The housing joins a robot's elbow drive, forearm and three wrist motors. Datum: elbow axis on the mid-plane; x forward, y left, z up.

- Elbow reducer, from the right: seat at y −56, pilot 182 mm, twelve M8 on 203 mm.
- Elbow motor, from the left: face at y 6, pilot 110 mm, M10 at ±66 mm.
- Forearm along x at z 175: two bearings of 125 mm outside, between x 236 and 318; a cap with six M5 on 136 mm closes the nose at x 322.
- Rear face at x 90: two motors at y ±45, z 175, pilot 60 mm, sliding 1.5 mm either way along y to tension belts; a 70 mm gearhead at z 257, sliding 0.3 mm up or down to set its mesh. All use M5 at ±33 mm.
- A 36 mm stop post at x 132, z 102, on the right flank, takes about 30 kN.
- The motors' hood hangs on two M6 rods in the rear face, at y ±66, z 250.
- Left flank, faces at y 98: a cable block at x 268, z 172 on two M5, 68 mm apart along x; a cover of 76 × 104 mm over the belts' window at x 132, z 175, on four M5 at ±30 and ±44 mm.
- Elbow torque: 2,400 Nm peak. Oil at the reducer, grease at the gears.
- It hangs 1,095 mm from the shoulder.
- 20 a year.

Each kilogram here costs the shoulder 9.81 × 1.095 = 10.7 Nm, so I use A356, not iron. Two rooms at right angles, one for the reducer and one for the gears, suit a sand casting with two cores.

The gearcase sides are 9 mm thick. The rear wall is 16 mm, enough for the M5 threads. Its motor openings are slots, 3 mm longer than wide for the belts and 0.6 mm for the gearhead.

The bearing seat is bored 0.06 mm under 125 mm, because aluminium grows away from steel as it warms. The housing is heated for assembly. Behind the bearings stands a 6 mm shoulder. Six M5 at about 6 kN each load its root with 36,000 / (π × 125 × 6) = 15 MPa in shear.

The post gets a boss of its own with a seat 45 mm deep. Machined faces carry 3 mm of stock and are cut from four sides.

The part in CadQuery (millimetres):

```python
"""Elbow housing."""

import math
import cadquery as cq

ELBOW_RISE = 175
PITCH = {5: 0.8, 8: 1.25, 10: 1.5}
NOSE_BEARING_D = 125  # 71918
SHRINK = 0.06  # interference of the nose's bearings in their aluminium, which is still tight 40 degrees warm
LEAD_IN = 0.6
RING_SEAT = 1.4  # the chamfer that holds an O-ring round a pilot, in cords: it squeezes the cord by 18%
STOCK = 3  # on cast faces that are machined
DRAFT = 1.5
BLEND = 8  # in the inside corners of castings
UP = (0, 0, 1)
AHEAD = (1, 0, 0)
ASTERN = (-1, 0, 0)
LEFT = (0, 1, 0)
RIGHT = (0, -1, 0)


def facing(way, origin=(0, 0, 0), x=None):
    """The plane through origin that looks along way."""
    return cq.Plane(origin, x or (LEFT if way[0] else AHEAD), way)


def polar(r, angle, about=(0, 0)):
    return about[0] + r * math.cos(math.radians(angle)), about[1] + r * math.sin(math.radians(angle))


def circle_of(count, d, start=0):
    return [polar(d / 2, start + 360 * k / count) for k in range(count)]


def corners(x, y):
    return [(x, y), (-x, y), (-x, -y), (x, -y)]


ELBOW_GEAR = {"body": 182, "rim": 221, "flange": (30, 50), "length": 84, "case_bolts": (12, 203, 8)}
MOTOR_WALL = 28
LARGE = {"side": 160, "mount": 66, "screw": 10, "pilot": 110}
SMALL = {"mount": 33, "screw": 5, "pilot": 60}
MOTOR_CORD, REDUCER_CORD = 1.5, 2  # O-rings
ROLL_PINION_R, ROLL_WHEEL_R = 2 * 26 / 2, 2 * 56 / 2
MESH_TRAVEL = 0.3
SPLITTER_BOLTS = [(-34, 0), (34, 0)]
POST_D, POST_DEPTH, POST_BOSS = 36, 45, 62  # the stop post's diameter, its seat's depth and its boss's diameter
ARM_INNER = (-50, -100)
ELBOW_Y = ARM_INNER[1] - 6
ELBOW_SEAT, ELBOW_MOTOR_Y = ELBOW_Y + ELBOW_GEAR["flange"][1], ELBOW_Y + ELBOW_GEAR["length"] + MOTOR_WALL
CASE_X, CASE_REAR_WALL, CASE_WALL, CASE_HALF, CASE_TOP, NOSE_X, NOSE_R = 90, 16, 9, 95, 310, 322, 74
GEARCASE = [
    (CASE_X - 2 * STOCK, 84, CASE_TOP, -CASE_HALF, CASE_HALF, 6, 0),
    (120, 52, CASE_TOP, -CASE_HALF, CASE_HALF, 6, 0),
    (165, 30, CASE_TOP, -CASE_HALF, CASE_HALF, 5, 0),
    (208, 40, 306, -94, 94, 4, 0),
    (255, 82, 266, -84, 84, 2.6, 0),
    (295, ELBOW_RISE - NOSE_R - 1, ELBOW_RISE + NOSE_R + 1, -NOSE_R - 1, NOSE_R + 1, 2.1, 0),
    (NOSE_X + 2 * STOCK, ELBOW_RISE - NOSE_R, ELBOW_RISE + NOSE_R, -NOSE_R, NOSE_R, 2, 0),
]
BARREL = ((0, -12), 130, (135, 62), 58)
HOOD_Z = 123
HOOD_RODS = [(-66, 250), (66, 250)]
WRIST_MOTOR_Y, GEARHEAD_Z = 45, ROLL_PINION_R + ROLL_WHEEL_R
GEARHEAD_D = 70
NOSE_SEAT_X = 236
NOSE_THROAT = 118
THROAT_T = 6
CAP_BOLTS = circle_of(6, 136, 30)
BELT_TAKE_UP = 1.5  # the two belt-driven motors slide so far either way: in to take the belt, and out under 80 N on a spring balance while their screws are tightened
ELBOW_BUFFER = (132, -CASE_HALF - 1, 102)
JUNCTION_PAD = (268, 98, 172)
BELT_WINDOW_AT, BELT_WINDOW, BELT_COVER, BELT_COVER_BOLTS = (132, 98, ELBOW_RISE), (44, 70), (76, 104), corners(30, 44)
GREASE_PLUG_AT = (222, -96, 172)
ELBOW_OIL_AT, ELBOW_OIL_POINTS = (-125.5, -8, -12), [(0, 26), (0, -26)]


def slab(on, x0, x1, y0, y1):
    return cq.Workplane(on).moveTo((x0 + x1) / 2, (y0 + y1) / 2).rect(x1 - x0, y1 - y0)


def discs(on, points, d, depth, above=0):
    """Cylinders from above the plane to depth under it."""
    return cq.Workplane(on).workplane(offset=above).pushPoints(points).circle(d / 2).extrude(-depth - above)


def tapped(on, points, d, depth):
    """Blind threads at their major diameter, with three pitches of core hole under them."""
    core = discs(on, points, round(d - PITCH[d] + 0.01, 1), depth + 3 * PITCH[d])
    return discs(on, points, d, depth).union(core)


def hull(a, ra, b, rb, on):
    """Two circles and their outer tangents."""
    way = math.degrees(math.atan2(b[1] - a[1], b[0] - a[0]))
    turn = math.degrees(math.acos((ra - rb) / math.dist(a, b)))
    return (
        cq.Workplane(on)
        .moveTo(*polar(ra, way + turn, a))
        .threePointArc(polar(ra, way + 180, a), polar(ra, way - turn, a))
        .lineTo(*polar(rb, way - turn, b))
        .threePointArc(polar(rb, way, b), polar(rb, way + turn, b))
        .close()
    )


def spin(profile, on):
    """Revolves a half section of (r, z) corners about the plane's normal."""
    half = cq.Plane(on.origin, on.xDir, on.yDir * -1)
    return cq.Workplane(half).polyline(profile).close().revolve(360, (0, 0), (0, 1))


def seat(on, d, depth, lead_in=LEAD_IN):
    r = d / 2
    wall = [(r, -lead_in)] if lead_in else []
    return spin([(0, -depth), (r, -depth), *wall, (r + lead_in, 0), (0, 0)], on)


def cone(d, z0, z1):
    """A round boss that narrows from z0 to z1 by the draft."""
    return [(0, z0), (d / 2, z0), (d / 2 - (z1 - z0) * math.tan(math.radians(DRAFT)), z1), (0, z1)]


def pad(on, x, y, radius, sunk, high):
    """A drafted block with round corners, from sunk under the plane to high above it."""
    outline = cq.Sketch().rect(x, y).vertices().fillet(radius)
    return cq.Workplane(on).workplane(offset=-sunk).placeSketch(outline).extrude(sunk + high, taper=DRAFT)


def blend(casting, boss, radius=BLEND / 2):
    """Adds a boss and rounds the inside corner between it and the body that it stands on."""
    joined = casting.union(boss)
    old = cq.Compound.makeCompound(casting.edges().vals() + boss.edges().vals())
    corner = joined.edges().filter(lambda e: cq.Vertex.makeVertex(*e.positionAt(0.5).toTuple()).distance(old) > 1e-3)
    return corner.fillet(radius)


def section(x, y0, y1, z0, z1, n, mid):
    """The outline across X at x. n: 2 an ellipse, 6 nearly square. Both halves lean in from mid by the draft."""
    y, half, edges = (y0 + y1) / 2, (y1 - y0) / 2, []
    for high in (z1 - mid, z0 - mid):
        lean = math.tan(math.radians(DRAFT)) * abs(high)
        fine = []
        for k in range(401):
            t = k * math.pi / 400
            r = abs(math.sin(t)) ** (2 / n) if 0 < k < 400 else 0
            across = math.copysign(abs(math.cos(t)) ** (2 / n), math.cos(t))
            fine.append(cq.Vector(x, y + (half - lean * r) * across, mid + high * r))
        run = [0]
        for a, b in zip(fine, fine[1:]):
            run.append(run[-1] + (b - a).Length)
        points = [fine[0]]
        for k in range(1, 12):
            s = run[-1] * k / 12
            i = max(j for j in range(400) if run[j] <= s)
            points.append(fine[i] + (fine[i + 1] - fine[i]) * ((s - run[i]) / (run[i + 1] - run[i])))
        points.append(fine[-1])
        ways = [cq.Vector(0, -lean, way * high).normalized() * (run[-1] / 12) for way in (1, -1)]
        edges.append(cq.Edge.makeSpline(points, tangents=ways, parameters=list(range(13)), scale=False))
    return cq.Wire.assembleEdges(edges)


def even(rows, count):
    """Rows at even steps, on curves that pass through the given ones and never overshoot them."""
    gaps = [b[0] - a[0] for a, b in zip(rows, rows[1:])]
    rates = [[(v - u) / h for u, v in zip(a, b)] for a, b, h in zip(rows, rows[1:], gaps)]
    slopes = [rates[0], *([2 * p * q / (p + q) if p * q > 0 else 0 for p, q in zip(a, b)] for a, b in zip(rates, rates[1:])), rates[-1]]
    out = []
    for i in range(count):
        s, k = i * sum(gaps) / (count - 1), 0
        while k < len(gaps) - 1 and s > gaps[k]:
            s, k = s - gaps[k], k + 1
        t, h = s / gaps[k], gaps[k]
        out.append([
            (1 + 2 * t) * (1 - t) ** 2 * a + t * (1 - t) ** 2 * h * p + t * t * (3 - 2 * t) * b + t * t * (t - 1) * h * q
            for a, b, p, q in zip(rows[k], rows[k + 1], slopes[k], slopes[k + 1])
        ])
    return out


LYING = facing(RIGHT)


def body(rows):
    """A smooth solid along X through rows (x, y0, y1, z0, z1, n, mid) on the lying plane."""
    place = cq.Location(LYING)
    return cq.Workplane(obj=cq.Solid.makeLoft([section(*row).moved(place) for row in rows]))


ELBOW_ON, ELBOW_MOTOR_ON = facing(RIGHT, (0, ELBOW_SEAT, 0)), facing(LEFT, (0, ELBOW_MOTOR_Y, 0), UP)
CASE_REAR, NOSE_ON = facing(ASTERN, (CASE_X, 0, 0)), facing(AHEAD, (NOSE_X, 0, ELBOW_RISE))
GEARHEAD_ON = facing(ASTERN, (CASE_X, 0, ELBOW_RISE + GEARHEAD_Z))
ELBOW_BUFFER_ON, JUNCTION_ON = facing(RIGHT, ELBOW_BUFFER), facing(LEFT, JUNCTION_PAD)
BELT_WINDOW_ON = facing(LEFT, BELT_WINDOW_AT)
GREASE_PLUG_ON = facing(RIGHT, GREASE_PLUG_AT)
ELBOW_OIL_ON = facing(ASTERN, ELBOW_OIL_AT)
CENTRE = [(0, 0)]


def elbow_skin():
    # a casting that leans in both ways from the parting
    block = slab(LYING, CASE_X - STOCK - 2, NOSE_X + STOCK + 1.5, 0, 330).extrude(110, both=True, taper=DRAFT)
    housing = body(even(GEARCASE, 26)).intersect(block)
    for y in (ELBOW_SEAT - STOCK, ELBOW_MOTOR_Y + STOCK):
        housing = housing.union(hull(*BARREL, LYING).extrude(-y, taper=DRAFT))
    for d, sunk, on in ((POST_BOSS + 2, 30, ELBOW_BUFFER_ON), (28, 10, GREASE_PLUG_ON)):
        housing = blend(housing, spin(cone(d, -sunk, STOCK), on))
    housing = blend(housing, pad(BELT_WINDOW_ON, BELT_COVER[0] + 2, BELT_COVER[1] + 2, 8, 9, STOCK))
    return blend(housing, pad(JUNCTION_ON, 92, 64, 10, 34, STOCK))


def elbow_cores():
    """The gearcase, and the room of the elbow reducer."""
    front = NOSE_SEAT_X - THROAT_T
    rows = [
        (x, z0 + CASE_WALL + 3, z1 - CASE_WALL, y0 + CASE_WALL, y1 - CASE_WALL, n, mid)
        for x, z0, z1, y0, y1, n, mid in even(GEARCASE, 14)
    ]
    inside = slab(facing(AHEAD, (CASE_X + CASE_REAR_WALL, 0, 0)), -200, 200, -100, 400).extrude(front - CASE_X - CASE_REAR_WALL)
    gears = (
        body(rows)
        .intersect(inside)
        .cut(discs(ELBOW_BUFFER_ON, CENTRE, POST_BOSS, POST_DEPTH + 7))
        .union(discs(NOSE_ON, CENTRE, NOSE_THROAT - 4, NOSE_X - front + 10, 40))
        .union(discs(GEARHEAD_ON, CENTRE, GEARHEAD_D - 6, CASE_REAR_WALL + 10, 40))
        .union(pad(BELT_WINDOW_ON, BELT_WINDOW[0] + 1, BELT_WINDOW[1] + 1, 10, 18, 27))
    )
    back, r = ELBOW_Y + ELBOW_GEAR["length"] + 1.5, ELBOW_GEAR["body"] / 2 - STOCK
    reducer = spin(
        [(0, ELBOW_SEAT - 30), (r - 0.5, ELBOW_SEAT - 30), (r + 0.5, ELBOW_SEAT), (r - 0.5, back), (52, back), (51, ELBOW_MOTOR_Y + 30), (0, ELBOW_MOTOR_Y + 30)],
        facing(LEFT),
    )
    return gears, reducer


MOTOR_SEAT_X = LARGE["side"] / 2 + 2


def slide(housing, on, d, travel):
    """A chamfered slot through the rear wall, in which a motor or the gearhead slides along the plane's y."""
    housing = housing.cut(cq.Workplane(on).slot2D(2 * travel + d, d, 90).extrude(-CASE_REAR_WALL))
    x, y, z = on.origin.toTuple()
    reach = d / 2 + 2
    rim = cq.selectors.BoxSelector((x - 0.5, y - reach, z - reach), (x + 0.5, y + reach, z + reach), boundingbox=True)
    return housing.edges(rim).chamfer(LEAD_IN)


housing = elbow_skin()
for core in elbow_cores():
    housing = housing.cut(core)

# Takes the stock off machined faces
cover_x, cover_y = BELT_COVER[0] / 2 + 4, BELT_COVER[1] / 2 + 4
for stock in (
    slab(facing(LEFT, (0, ELBOW_MOTOR_Y, 0)), -150, MOTOR_SEAT_X, -150, 150).extrude(2 * STOCK),
    discs(ELBOW_ON, CENTRE, ELBOW_GEAR["rim"] + 5, 0, 2 * STOCK),
    slab(CASE_REAR, -110, 110, -320, -HOOD_Z + 1).extrude(2 * STOCK),
    discs(NOSE_ON, CENTRE, 2 * NOSE_R + 10, 0, 2 * STOCK),
    discs(ELBOW_BUFFER_ON, CENTRE, POST_BOSS + 2, 0, 2 * STOCK),
    discs(GREASE_PLUG_ON, CENTRE, 32, 0, 2 * STOCK),
    slab(BELT_WINDOW_ON, -cover_x, cover_x, -cover_y, cover_y).extrude(2 * STOCK),
    slab(JUNCTION_ON, -50, 50, -36, 36).extrude(2 * STOCK),
):
    housing = housing.cut(stock)

# Pilots and bearing seats
for pilot in (
    seat(ELBOW_ON, ELBOW_GEAR["body"], ELBOW_GEAR["length"] - ELBOW_GEAR["flange"][1] + 1, RING_SEAT * REDUCER_CORD),
    seat(ELBOW_MOTOR_ON, LARGE["pilot"], MOTOR_WALL, RING_SEAT * MOTOR_CORD),
    seat(NOSE_ON, NOSE_BEARING_D - SHRINK, NOSE_X - NOSE_SEAT_X),
    seat(facing(AHEAD, (NOSE_SEAT_X, 0, ELBOW_RISE)), NOSE_THROAT, THROAT_T, 0),
    seat(ELBOW_BUFFER_ON, POST_D, POST_DEPTH),
):
    housing = housing.cut(pilot)

# The seat that guides the gearhead toward the forearm's wheel, and those in which the wrist motors slide
BEND_MOTOR_ON, ROLL_MOTOR_ON = (facing(ASTERN, (CASE_X, side * WRIST_MOTOR_Y, ELBOW_RISE), UP) for side in (-1, 1))
housing = slide(housing, GEARHEAD_ON, GEARHEAD_D, MESH_TRAVEL)
for on in (BEND_MOTOR_ON, ROLL_MOTOR_ON):
    housing = slide(housing, on, SMALL["pilot"] + 0.2, BELT_TAKE_UP)

case_count, case_d, case_screw = ELBOW_GEAR["case_bolts"]
small_mount = corners(SMALL["mount"], SMALL["mount"])
for holes in (
    tapped(ELBOW_ON, circle_of(case_count, case_d, 180 / case_count), case_screw, 17),
    tapped(ELBOW_MOTOR_ON, corners(LARGE["mount"], LARGE["mount"]), LARGE["screw"], 20),
    discs(CASE_REAR, [(x, -y) for x, y in HOOD_RODS], 6, CASE_REAR_WALL),
    tapped(NOSE_ON, CAP_BOLTS, 5, 13),
    tapped(JUNCTION_ON, SPLITTER_BOLTS, 5, 12),
    discs(GREASE_PLUG_ON, CENTRE, 12, 24),
    discs(ELBOW_OIL_ON, ELBOW_OIL_POINTS, 12, 16),
    discs(ELBOW_OIL_ON, ELBOW_OIL_POINTS, 19, 1, STOCK + 1),
    discs(ELBOW_OIL_ON, ELBOW_OIL_POINTS, 10.5, 92),
    discs(facing(RIGHT, (0, ELBOW_SEAT - STOCK, 0)), [(112, -52), (150, 5)], 9, ELBOW_MOTOR_Y - ELBOW_SEAT + 2 * STOCK),  # for holding on the mill
    tapped(BELT_WINDOW_ON, BELT_COVER_BOLTS, 5, 10),
    discs(GEARHEAD_ON, small_mount, SMALL["screw"], CASE_REAR_WALL),
    discs(facing(UP, (CASE_X + CASE_REAR_WALL / 2, 0, CASE_TOP + 1)), CENTRE, 8, CASE_TOP - ELBOW_RISE - GEARHEAD_Z - GEARHEAD_D / 2 + 2),
    discs(facing(ASTERN, (-BARREL[1] + 1.5, ELBOW_SEAT + 10, 0)), CENTRE, 3, 2, 0.5),  # a drilled witness mark of the axis's zero
    discs(BEND_MOTOR_ON, small_mount, SMALL["screw"], CASE_REAR_WALL),
    discs(ROLL_MOTOR_ON, small_mount, SMALL["screw"], CASE_REAR_WALL),
):
    housing = housing.cut(holes)

result = housing
```
